Behind a drone's canopy, this cover closes the bay of the motor electronics and lets their heat out; 3,000 are needed a year. With x forward along the deck, which leans 30° nose-up, and z square to it, both from the aircraft's datum, the bay's walls end at z 26 between x -58 and -9, the canopy ahead is 64 mm wide at z 14 and reaches z 43.6 at its rear edge, cooling fins from x -45 to -19 reach z 33.6, a battery socket 18 mm wide fills the rear middle up to z 32.6, and each arm enters at x -38, z 26 as an ellipse of 34 x 13.9 mm. Screws of 2 mm go down at x -53.5, y ±25.5 into 4.4 mm bosses that stand inside the walls and end level with them, and at x -27, y ±25.2 through arm lugs whose tops lie at z 22.9, while an 8 mm beacon sits at x -27, z 41.5 beside two hoops of 1.6 mm wire, centred at x -35, y 7.5 and x -26.5, y -7.5, with legs 8 mm apart that end at z 36.5.

Everything here is reached from above, so the cover is shaped to leave its mould straight up. It is polycarbonate, which is tough at a 1.3 mm wall, and its skin carries on the canopy's curve behind a 0.2 mm gap.

Four screw wells, 4.2 mm wide, sink the heads. The rear pair stands on the bosses inside the bay's walls. The front pair runs on down to z 22.9, so the same screws clamp cover and arm lugs.

The arm openings follow the ellipses with 0.15 to 0.2 mm of play, and the rear edge is cut out round the socket. Two rows of eight slots, 2 mm wide, lie at the two ends of the fins: 11 mm long at the rear and 7 mm in front. They open upward, so they need no slides.

The beacon gets a flat raised pad with a 4.8 mm hole for its leads. Each hoop leg has a blind socket of 1.65 mm in a small post, which leaves room for glue.

The model, in CadQuery:

```python
"""Top cover."""

import math
import cadquery as cq

GLUE = 0.1
MOTOR_X, MOTOR_Y, REAR_POD_Z = 72.5, 99, -0.5
LEAN = 30  # battery, deck and arm chords point nose-up, and lie level in fast flight
WALL, DRAFT, SHUT_OFF = 1.3, 1, 3.2  # steel that shuts on steel leans further than the walls
CLEAR_D = 2.2
WELL_D = 4.2
DECK_TOP = 14
TAIL = -58
WAIST = -9
HULL_TOP = (77, 52, 32)  # nose, its length, half width
FULLNESS = 3
CROWN_ROWS = [(-62, 21.5, 5.5), (-50, 23, 5.3), (-38, 25, 4.8), (-26, 26.8, 4), (-14, 28.8, 3.3), (-2, 30.8, 2.9), (11, 32.4, 2.7)]  # place, height, fullness
CROWN_H, CROWN_N = 33, 2.6
BAY_TOP = 26
COVER_SCREW, BEACON_X, BEACON_D, BEACON_Z = (-53.5, 25.5), -27, 8, 41.5
GUARDS = [(-35, 7.5), (-26.5, -7.5)]
GUARD_R = 4
GUARD_D = 1.6
GUARD_Z = 36.5
ROOT_Y, REAR_ROOT = 31.5, (-38, 26)
ROOT_CHORD = 34
TIP_CHORD = 23
ARM_FULL = 0.41
ROOT_END = 28.6
REAR_TIP = (-1, -10.5)
LUG_X = -27
LUG_Y = 25.2
LUG_Z = 18.9
LUG_T = 4
POWER_Z = 22
POWER_T = 1.6
SOCKET_W = 18
SOCKET_H = 9
SIDES = (1, -1)


def sin(a):
    return math.sin(math.radians(a))


def cos(a):
    return math.cos(math.radians(a))


def tan(a):
    return math.tan(math.radians(a))


LEANING = cq.Location((0, 0, 0), (0, 1, 0), -LEAN)


def spot(frame, *p):
    return cq.Vector(*(frame * cq.Location(p)).toTuple()[0])


def peg(a, b, d, draft=0.0):
    """A round feature from a to b, d across at a, that narrows toward b by its draft."""
    a, b = cq.Vector(*a), cq.Vector(*b)
    length = (b - a).Length
    if draft:
        return cq.Solid.makeCone(d / 2, d / 2 - length * tan(draft), length, a, b - a)
    return cq.Solid.makeCylinder(d / 2, length, a, b - a)


def arch(half, high, fullness, count=14):
    """Points (across, up) of half a superellipse."""
    turns = [180 * k / count for k in range(count + 1)]
    sizes = [(abs(cos(t)) ** fullness + abs(sin(t)) ** fullness) ** (-1 / fullness) for t in turns]
    return [(half * r * cos(t), high * r * abs(round(sin(t), 9))) for r, t in zip(sizes, turns)]


def crown_body(inset=0.0):
    """The skin over the deck, from which canopy and top cover are cut."""
    nose, length, half = HULL_TOP
    rows = [(x, half - inset, high - inset, n) for x, high, n in CROWN_ROWS]
    for f in (0, 0.22, 0.42, 0.59, 0.73, 0.84, 0.92, 0.968, 0.992):
        rows.append((nose - length + f * (length - inset), (half - inset) * (1 - f ** FULLNESS) ** (1 / FULLNESS), (CROWN_H - inset) * math.sqrt(1 - f * f), CROWN_N))
    sections = []
    for x, across, high, n in rows:
        points = [cq.Vector(x, y, DECK_TOP - inset / 4 + z) for y, z in arch(across, high + inset / 4, n)]
        ends = [cq.Vector(0, -0.03, s) * (points[1] - points[0]).Length for s in SIDES]
        skin = cq.Edge.makeSpline(points, tangents=ends, parameters=list(range(len(points))), scale=False)
        sections.append(cq.Wire.assembleEdges([skin, cq.Edge.makeLine(points[-1], points[0])]))
    return cq.Workplane(obj=cq.Solid.makeLoft(sections))


def rear_root_gaps(play=0.15):
    """The rear arms' roots, as frame and top cover close round them."""
    pod = cq.Location((0, 0, 0), (0, 1, 0), LEAN) * cq.Location((-MOTOR_X, MOTOR_Y, REAR_POD_Z))
    left = wing(ROOT_END - 0.1, ROOT_Y + 3, -play).moved(pod)
    return [left, left.mirror("XZ")]


def cover_wells():
    """(x, y, floor) of the top cover's screw wells; the front pair also holds the arms' front lugs."""
    return [(x, s * y, z) for x, y, z in ((*COVER_SCREW, BAY_TOP), (LUG_X, LUG_Y, LUG_Z + LUG_T)) for s in SIDES]


def cover_tail(inset=0.0):
    """All the space ahead of the cover's leaning tail face."""
    plane = cq.Plane(origin=(TAIL + 0.2 + inset, 0, BAY_TOP), xDir=(0, 1, 0), normal=(cos(2), 0, -sin(2)))
    return cq.Workplane(plane).rect(200, 200).extrude(200)


def socket_gap():
    top, high, half = POWER_Z + POWER_T + SOCKET_H + 0.2, 10, (SOCKET_W + 1.6) / 2
    half_top = half - high * tan(SHUT_OFF)
    return (
        cq.Workplane("YZ", origin=(TAIL, 0, 0))
        .polyline([(-half, top - high), (half, top - high), (half_top, top), (-half_top, top)])
        .close()
        .extrude(3, both=True)
    )


def wing_station(y):
    """Middle and half chord of the left rear arm, y from the aircraft's middle, about its motor's seat."""
    (u, w), (x, z) = REAR_ROOT, REAR_TIP
    pod = cq.Vector(-MOTOR_X, MOTOR_Y, REAR_POD_Z)
    tip, share = cq.Vector(x, 0, z), (MOTOR_Y - y) / (MOTOR_Y - ROOT_Y)
    return tip + (spot(LEANING, u, ROOT_Y, w) - pod - tip) * share, (TIP_CHORD + (ROOT_CHORD - TIP_CHORD) * share) / 2


def wing(start, end, inset=0.0):
    sections = []
    for y in (start, end):
        middle, half = wing_station(y)
        section = cq.Workplane("XZ", origin=middle.toTuple()).ellipse(half - 1.25 * inset, half * ARM_FULL - inset, rotation_angle=LEAN)
        sections.append(section.val())
    return cq.Solid.makeLoft(sections)


legs = [(x + s * GUARD_R, y) for x, y in GUARDS for s in SIDES]

room = crown_body(WALL).intersect(cover_tail(WALL))
for x, y, z in cover_wells():
    room = room.cut(peg((x, y, z), (x, y, 45), 6.2, -0.6))
for x, y in legs:
    room = room.cut(peg((x, y, GUARD_Z - 1), (x, y, 45), 3.8, -DRAFT))

bay = cq.Workplane(origin=(TAIL - 2, 0, BAY_TOP)).box(WAIST - 0.2 - (TAIL - 2), 80, 60 - BAY_TOP, centered=(False, True, False))
part = (
    crown_body()
    .intersect(bay)
    .intersect(cover_tail())
    .union(peg((BEACON_X, 0, BEACON_Z), (BEACON_X, 0, BEACON_Z - 3), BEACON_D + 1, -5))
    .cut(room)
)
for x, y, z in cover_wells():
    if z < BAY_TOP:
        part = part.union(peg((x, y, z), (x, y, BAY_TOP), 6.2, -0.6))
for x, y, z in cover_wells():
    part = part.cut(peg((x, y, z + WALL), (x, y, 45), WELL_D, -0.6))
    part = part.cut(peg((x, y, z), (x, y, 45), CLEAR_D))
for x, y in legs:
    part = part.cut(peg((x, y, GUARD_Z), (x, y, 45), GUARD_D + GLUE / 2, -0.6))
for gap in rear_root_gaps():
    part = part.cut(gap)
part = part.cut(socket_gap()).cut(peg((BEACON_X, 0, BAY_TOP), (BEACON_X, 0, BEACON_Z), 4.8))
for x, length in ((-48.5, 11), (-15.5, 7)):
    slots = cq.Workplane(origin=(x, 0, BAY_TOP + 7)).rarray(1, 4, 1, 8).slot2D(length, 2).extrude(20)
    part = part.cut(slots)

result = part
```
